- Carries light from 88 LEDs to the face of a toy robot, as two eyes of separate round dots.
- Datum: front face of the LED board, at the middle of the pattern; mm.
- LEDs: two groups of 6 × 8 without their corners, pitch 2.45, group centres 24.5 apart. Keep 0.8 clear above the board for them.
- Black mask ahead: 1.3 thick, one 2.05 hole for each dot. Its front face leans back 14°, bows to a radius of about 66, and lies 10 ahead of the board at the middle.
- The mask's carrier has two posts on the centre line, 6 above and below the middle. They end 3 ahead of the board, with holes of about 2.
- The board is screwed on behind and traps the piece.
- Indoors; falls from 0.75 m. 20,000 a year.

Eighty-eight loose pipes could not be assembled by hand, so they stand on one web, 39.4 × 20.2 mm. Light can cross between dots through that web, so it is only 1 mm thick.

Clear polycarbonate keeps light inside a polished pipe by total reflection. The pipes can therefore differ in length, from about 5 to 11 mm, and end flush with the leaning, bowed mask. Their front ends are frosted to spread the light. Their rear ends stop 0.95 mm from the board, close over the LEDs.

Each pipe is about 1.7 mm across in its 2.05 mm hole. Two pegs enter the carrier's closer holes and locate the guide, so that the pipes stand free. The pegs are 1.93 mm across at the web and 1.88 mm at the shank's end, where the holes narrow to 1.94 and 1.97 mm. Pegs of 1.7 mm, only 12 mm apart, would let the guide turn 1.2°. This would move the outermost pipes 0.4 mm where they have 0.16 mm, so they could miss their holes at assembly and touch them afterwards. The thicker pegs hold that movement to 0.12 mm. The pegs' heels bear on the board and hold the web against the posts.

The piece is injection moulded and parted on the web, with 0.55° of draft on the front pipes. The rear pipes, the pegs and their heels have 0.5°, for straight ones would drag in the mould and scuff; it takes only 0.02 mm off the end of a rear pipe.

The part in build123d (millimetres):

```python
"""Eye light guide, drawn at its place in the robot: x across, z up, -y ahead. The brief's datum lies at (0, -30.4, 58.4)."""

import functools
import math
from build123d import *

Y = Vector(0, 1, 0)
SIDES = (1, -1)
DRAFT = 0.6
SEAM_Z = 13.4
WAIST = (SEAM_Z, 46.2, -55.8, 150, 14, 52, 17, 0)
SHOULDER = [(34, 45.8, -55.3, 140, 14.5, 51.6, 16.5, 0), (36.4, 45.5, -54.8, 128, 15.3, 51.3, 16, 0.3), (38.3, 44.7, -53.5, 104, 17, 50.5, 15, 0.7),
            (39.7, 43.4, -51.5, 84, 18.5, 49.3, 13.5, 0.9), (41.2, 42.2, -49.4, 76, 18.7, 47.7, 11.8, 0.9), (43.2, 41.3, -47.6, 72, 18.6, 45.8, 10.2, 0.9),
            (45.7, 40.7, -46.25, 70, 18.5, 44.6, 9.3, 0.9)]
NECK = (48.4, 40.4, -45.3, 69, 18.5, 44.1, 9, 0.9)
CROWN = (84, 38.6, -36.2, 65, 18, 42.4, 9, 0.9)
VISOR_WALL = 2
DOT_PITCH, DOT_D, DOT_PLAY, EYE_X, EYE_Z = 2.45, 1.9, 0.2, 12.25, 58.4
DOTS = [(s * EYE_X + DOT_PITCH * (i - 2.5), EYE_Z + DOT_PITCH * (j - 3.5)) for s in (-1, 1) for i in range(6) for j in range(8) if i % 5 or j % 7]
MASK_GAP = 0.15
DISPLAY_Y = -30.4
LED_ROOM, GUIDE_Y, GUIDE_T, GUIDE = 0.95, -33.4, 1, (39.4, 20.2)  # the web that joins the light pipes
GUIDE_PEGS, PEG = [(0, EYE_Z + s * 6) for s in SIDES], (1.93, 3.2)  # a peg's diameter at the web, and its length


def slope(degrees):
    return math.tan(math.radians(degrees))


def post(at, way, length, d, draft=DRAFT):
    """A round boss or core pin of diameter d at `at`, which narrows along `way`; a negative draft widens it."""
    foot = Plane(at, z_dir=way)
    return Solid.make_cone(d / 2, d / 2 - length * slope(draft), length, foot) if draft else Solid.make_cylinder(d / 2, length, foot)


def plan(row, inset=0.0, z=None):
    """The outline of one row seen from above: a bowed front, nearly straight sides and a flat back."""
    height, half, front, arc, nose, rear, tail, spread = row
    half, front, arc, nose, rear, tail = half - inset, front + inset, arc - inset, nose - inset, rear - inset, tail - inset
    side = lambda y: half + y * slope(spread)
    cheek = front + arc - math.sqrt(arc ** 2 - side(front + 10) ** 2)
    with BuildSketch(Plane.XY.offset(height if z is None else z)) as outline:
        with BuildLine():
            ThreePointArc((-side(cheek), cheek), (0, front), (side(cheek), cheek))
            Polyline((side(cheek), cheek), (side(rear), rear), (-side(rear), rear), (-side(cheek), cheek))
        make_face()
        fillet(outline.vertices().group_by(Axis.Y)[0], nose)
        fillet(outline.vertices().group_by(Axis.Y)[-1], tail)
    return outline.sketch.face()


def row_between(low, high, z):
    t = (z - low[0]) / (high[0] - low[0])
    return tuple(a + (b - a) * t for a, b in zip(low, high))


def head_row(z):
    return row_between(NECK, CROWN, z)


@functools.cache
def skin(wall=0.0):
    """The robot's outer skin as one solid, or the room that a wall of that thickness leaves."""
    rows = [row_between(WAIST, SHOULDER[0], SHOULDER[0][0] - 2.5 * k) for k in range(9, 0, -1)] + SHOULDER + [head_row(NECK[0] + (CROWN[0] - NECK[0]) * k / 13) for k in range(14)]
    sections = []
    for below, row, above in zip(rows[:1] + rows, rows, rows[1:] + rows[-1:]):
        lean = math.atan2((below[1] - above[1] + above[2] - below[2]) / 2, above[0] - below[0])
        sections.append(plan(row, wall * math.cos(lean), row[0] - wall * math.sin(lean)))
    with BuildPart() as solid:
        loft(sections)
    return solid.part


MASK_FRONT = VISOR_WALL + MASK_GAP


def mask_y(x, z):
    """Where the mask's face lies."""
    _, _, front, arc, *_ = head_row(z)
    return front + arc - math.sqrt((arc - MASK_FRONT) ** 2 - x ** 2)


@functools.cache
def make_light_guide():
    """88 polished pipes of clear PC on one web. Each takes the light from close over its LED and carries it by total reflection, whatever its length, to a frosted end in the mask."""
    back, (peg, peg_length) = GUIDE_Y + GUIDE_T, PEG
    draft = 0.5  # of the rear pipes, the pegs and their heels
    shank_end = peg - 2 * (peg_length - 0.5) * slope(draft)
    with BuildPart() as guide:
        # their front ends are 0.35 under the mask's holes
        add([post((x, mask_y(x, z) - 1, z), Y, GUIDE_Y - mask_y(x, z) + 1.2, DOT_D - DOT_PLAY - 0.02, -0.55) for x, z in DOTS])
        add(skin(MASK_FRONT), mode=Mode.INTERSECT)
        with BuildSketch(Plane.XZ.offset(-GUIDE_Y)) as outline:
            with Locations((0, EYE_Z)):
                Rectangle(*GUIDE)
            chamfer(outline.vertices(), 2)
        extrude(amount=-GUIDE_T)
        add([post((x, back, z), Y, DISPLAY_Y - LED_ROOM - back, DOT_D - DOT_PLAY, draft) for x, z in DOTS])
        # pegs find the carrier before the pipes do, and their heels bear on the display board
        add([p for x, z in GUIDE_PEGS for p in (post((x, GUIDE_Y, z), -Y, peg_length - 0.5, peg, draft), post((x, GUIDE_Y - peg_length + 0.5, z), -Y, 0.5, shank_end, 35), post((x, back, z), Y, DISPLAY_Y - back, peg, draft))])
    return guide.part


result = make_light_guide()
```
